The upper end of an oil damper needs a guide for its plunger. Heights are from the underside of the retaining washer, negative downward.

The outer tube's bore is 28 mm. An inner tube, bore 20, ends at -22.9 and needs centring. The plunger is 11.94 mm thick and moves at up to 0.35 m/s. A sideways force of 1.0 kN acts on it at +1.6. Its piston shares that load, on a land centred at -44.5. When the plunger is out, the piston's 15 mm face rests against your part at -25.5.

Room is needed for a lip seal 12 x 18 x 4.5, an O-ring 24.5 x 2 and a foam ring, 18 inside, 27.5 outside and 13 long, which takes up the displaced oil. The oil here is at low pressure. We build 5,000 a year.

Phosphor bronze runs well against a hard plunger, so the part is its own bearing and needs no pressed bush. It is turned from bar, with bore and seats in one chucking, because plunger, seal and inner tube must share an axis.

The 12 mm bearing is 21 mm long and lies wholly below the seal, in the oil. Its middle is at -15, so the 1.0 kN becomes 1.0 x 46.1 / 29.5 = 1.56 kN there, or 6.2 MPa.

The seal sits in an 18 mm housing, 4.5 deep, open at the top; the washer shuts it. The head fills the 28 mm bore with 0.06 mm of play and carries the O-ring. Below it the body narrows to 18 mm over 13.5 mm for the foam. A 3 mm spigot, 19.94 across, centres the inner tube, and the shoulder stays 0.4 mm clear of its end.

CAD program (FreeCAD, mm):

```python
"""Damper gland, drawn from its shoulder over the inner tube: the washer's underside, from which the brief counts, is at z = 22.5."""

import FreeCAD as App
import Part
from FreeCAD import Vector


class Groove:
    def __init__(self, d, z, width):
        self.d = d
        self.z = z
        self.width = width


DAMPER_BORE = 28
PLUNGER_D = 12
CHAMBER_D = 20
SLIP = 0.06
GLAND_H, GLAND_SPIGOT_L, GLAND_FOOT_D, SPONGE_GROOVE = 22.5, 3, 21.5, Groove(18, 1.5, 13.5)
GLAND_HEAD_Z = SPONGE_GROOVE.z + SPONGE_GROOVE.width
GLAND_OUTSIDE = [(CHAMBER_D - SLIP, -GLAND_SPIGOT_L, 0.5), (CHAMBER_D - SLIP, 0), (GLAND_FOOT_D, 0), (GLAND_FOOT_D, GLAND_HEAD_Z),
                 (DAMPER_BORE - SLIP, GLAND_HEAD_Z, 0.5), (DAMPER_BORE - SLIP, GLAND_H, 0.3)]
GLAND_GROOVE = Groove(24.8, 17, 2.7)
SEAL_HOUSING = Groove(18, 18, 4.5)
GLAND_INSIDE = [(PLUNGER_D, -GLAND_SPIGOT_L, 0.3), (PLUNGER_D, SEAL_HOUSING.z, 0.3), (SEAL_HOUSING.d, SEAL_HOUSING.z), (SEAL_HOUSING.d, GLAND_H, 0.5)]


def broken(contour, inside=False):
    """A turned contour as points in the XZ plane, with its chamfers cut."""
    corners = [Vector(d / 2, 0, z) for d, z, *_ in contour]
    along_face = Vector(1 if inside else -1, 0, 0)
    ring = [corners[0] + along_face, *corners, corners[-1] + along_face]
    points = []
    for before, corner, after, (_, _, *size) in zip(ring, ring[1:], ring[2:], contour):
        points += [corner + (other - corner).normalize() * size[0] for other in (before, after)] if size else [corner]
    return points


def half_section(outside, inside):
    """The face that a turned piece is revolved from."""
    points = broken(outside) + broken(inside, True)[::-1]
    return Part.Face(Part.makePolygon(points + [points[0]]))


def groove_ring(groove, from_d):
    """The ring that a groove takes away, cut in from the diameter from_d."""
    base = Vector(0, 0, groove.z)
    return Part.makeCylinder(from_d / 2, groove.width, base).cut(Part.makeCylinder(groove.d / 2, groove.width, base))


gland = half_section(GLAND_OUTSIDE, GLAND_INSIDE).revolve(Vector(0, 0, 0), Vector(0, 0, 1), 360)
for groove in (SPONGE_GROOVE, GLAND_GROOVE):
    gland = gland.cut(groove_ring(groove, DAMPER_BORE))

result = gland.removeSplitter()
Part.show(result)
```
